- One of a pair of lugs that hold the fixed end of a lift cylinder. Two cylinders a machine, 160 lugs a year.
- Datum: the axis of the 25 mm pin; x toward the cylinder's rod.
- The lugs stand on a 12 mm steel plate whose top is 63 mm below the datum.
- The cylinder's eye between them is 40 mm wide. The pin holds 65 mm over the outside of the pair.
- The cylinder's tube, 82 mm across, begins at x 45. A wall stands at x −85.
- The cylinder pulls with 34.6 kN and can push with 46.2 kN, shared by both lugs, at 6 to 12° above level.
- The pin must not turn in the pair. Outdoors.

Each lug takes half the push, 23.1 kN, at 63 mm above its foot: 1.46 kN m. The foot therefore has to be long, but the cylinder's tube starts at x 45. I stop the foot at x 32 and let it run the other way to x −55, where there is room. On 87 mm of 12 mm plate the bending stress is about 96 MPa, comfortable for S355.

Round the pin a 32 mm radius leaves 39 mm of metal across the hole. The pull of 17.3 kN makes 37 MPa there. Straight flanks run from that radius to the foot's corners.

With 12 mm plates and 65 mm outside, the gap is 41 mm, which gives the eye half a millimetre a side. The blank is laser cut. The 25 mm hole is reamed through both lugs after welding, so that they line up and one of them can grip the pin's pressed seat.

CAD program (CadQuery, mm):

```python
"""Anchor lug, drawn in the machine's side view: x toward the cylinder's rod, y up, the pin's axis (the brief's datum) at x 595, y 675."""

import math
import cadquery as cq


def polar(radius, angle, about=(0, 0)):
    return about[0] + radius * math.cos(math.radians(angle)), about[1] + radius * math.sin(math.radians(angle))


def bearing_of(a, b):
    return math.degrees(math.atan2(b[1] - a[1], b[0] - a[0]))


RAIL_TOP = 600
ANCHOR_PLATE_T = 12
LINK_PIN = 25
ANCHOR = (595, 675)
LUG_R = 32
ANCHOR_LUG_T = 12


def make_anchor_lug():
    foot = RAIL_TOP + ANCHOR_PLATE_T
    heel = (ANCHOR[0] - 55, foot)
    # where the sloping back leaves the round head, as a direction from the pin
    leave = (bearing_of(ANCHOR, heel) - math.degrees(math.acos(LUG_R / math.dist(ANCHOR, heel)))) % 360
    return (
        cq.Workplane("XY")
        .moveTo(*heel)
        .lineTo(ANCHOR[0] + LUG_R, foot)
        .lineTo(ANCHOR[0] + LUG_R, ANCHOR[1])
        .threePointArc(polar(LUG_R, leave / 2, ANCHOR), polar(LUG_R, leave, ANCHOR))
        .close()
        .moveTo(*ANCHOR)
        .circle(LINK_PIN / 2)
        .extrude(ANCHOR_LUG_T)
    )


result = make_anchor_lug()
```
